The glass in an oven door must sit firmly in its two upright frame profiles without touching metal. Design the piece that goes between glass and frame, one on each side of the door, 300 a year.

The frame has a groove 6 mm wide and 4 mm deep along its inner edge, 423 mm long between the door's end plates. The pane is 4 mm thick and 422 mm high, and its edge stops 1 mm short of the groove's bottom. Glass and frame expand differently: the oven runs from 5 to 85 °C, with some solvent vapour. The frame profiles are pushed on to the glass from the sides, with the piece already in the groove. Nothing should stand out into the window.

The piece has to grip the glass, cushion its edge and take up differences in expansion. A U-shaped strip of EPDM does all three and is rated for this temperature range. An extruded profile is simply cut to length.

Outside it is 6 mm wide, as the groove is, and 3.2 mm deep, so until the glass is in it ends 0.8 mm inside the frame's edge. Its two arms are 1.25 mm thick and 2.2 mm long and leave a 3.5 mm slot. The 4 mm pane squeezes each arm by 0.25 mm, which holds it without rattling. Squeezed by a fifth, ordinary EPDM presses with about 0.7 N/mm², or some 650 N on each arm's 2.2 x 422 mm. That is too much to push in dry by hand, so the slot is wetted with soapy water and the frame is started at one end.

The arms are this short to keep the strip out of the window. Rubber keeps its volume, so arms of 3 mm, flush with the frame's edge at first, would grow to 3 x 1.25 / 1 = 3.75 mm when squeezed and stand out by 0.75 mm. From 2.2 mm they grow to 2.75 mm, and end 0.25 mm inside the groove.

The web at the bottom is 1 mm thick and fills the space behind the pane's edge, so that glass never meets aluminium in the groove. The pane's top and bottom edges stay bare: it must be set midway between the end plates, 0.5 mm from each, and the arms' grip then keeps it there.

The strip is 422 mm long, as high as the pane. That leaves 1 mm in the groove for cutting tolerance.

The model, in FreeCAD:

```python
"""Glazing rubber."""

import FreeCAD as App
import Part
from FreeCAD import Vector

PLATE = 3
OVEN_H = 450
CAP_T = 10
OVEN_WINDOW = 98
OVEN_IN = OVEN_H - 2 * CAP_T
DOOR_GAP = 0.5
PANE_T = 4
REBATE = 4
GLAZING_ARM = 2.2  # the pane squeezes it to 2.75, which stays in the groove
STILE_L = OVEN_IN - 2 * (DOOR_GAP + PLATE)


def glazing_outline():
    inner, slot = OVEN_WINDOW / 2, PANE_T / 2 + 1
    tip = inner + REBATE - 1 - GLAZING_ARM
    side = [(inner + REBATE - 1, slot - 1.25), (tip, slot - 1.25), (tip, slot), (inner + REBATE, slot)]
    return side[::-1] + [(x, -y) for x, y in side]


PANE_H = STILE_L - 1


def profile(outline, length):
    points = [Vector(x, y, -length / 2) for x, y in outline]
    section = Part.Face(Part.makePolygon(points + points[:1]))
    return section.extrude(Vector(0, 0, length))


def make_glazing_rubber():
    return profile(glazing_outline(), PANE_H)


result = make_glazing_rubber()
Part.show(result)
```
